Each chassis side of a tracked demolition robot has an opening through which a fitter reaches the hydraulic valve. It needs a removable cover that keeps rubble out.

Datum: the opening's centre on the chassis's outer face, x to the rear, y up.
- The opening is 130 × 96 mm with 12 mm corners.
- Tapped M6 holes in the chassis lie at (−76, 24), (76, 40) and (76, −40).
- A rubber track runs past, with its edge 8.5 mm from the chassis face. It turns round a wheel centred at (−74, −124) and reaches 120 mm from that centre.
- Screw heads are 3.3 mm high and 10.5 mm across.
- The same cover should fit both sides of the machine.
- 300 a year; dust, water and thrown stones.

The track decides the thickness. The belt passes over the plate's lower front part, where a flat 3 mm plate leaves 5.5 mm to it, too little for a pressed rim. A handle would have room only above or behind the belt, where thrown stones would hit it, and a plate of half a kilogram needs none.

All three screws lie outside the belt's 120 mm sweep: the front one is 148 mm from the wheel's centre. They can be undone with the track in place.

The plate is 174 × 116 mm, laser-cut from S235. It laps the opening by 22 mm at front and rear, where the screws need land, and by 10 mm above and below. Clearance holes of 6.6 mm take up the position error of the tapped holes. Being flat, with plain holes, one plate serves both sides. It is small enough to tumble, which takes the sharp edges off before painting.

The part in CadQuery (millimetres):

```python
"""Valve hatch."""

import cadquery as cq

CLEAR = {3: 3.4, 4: 4.5, 5: 5.5, 6: 6.6, 8: 9, 10: 11, 12: 13.5}
HATCH_SIZE = (130, 96)
HATCH_LAP = (22, 10)
HATCH_T = 3
HATCH_SCREWS = ((-76, 24), (76, 40), (76, -40))


def make_valve_hatch():
    """The coils, ports and hand overrides of the chassis valve are reached here; z = 0 is the middle of the plate, 1.5 outside the chassis's face."""
    length, width = (size + 2 * lap for size, lap in zip(HATCH_SIZE, HATCH_LAP))
    return (
        cq.Workplane("XY")
        .box(length, width, HATCH_T)
        .edges("|Z")
        .fillet(8)
        .faces(">Z")
        .workplane(origin=(0, 0, 0))
        .pushPoints(HATCH_SCREWS)
        .hole(CLEAR[6])
    )


result = make_valve_hatch()
```
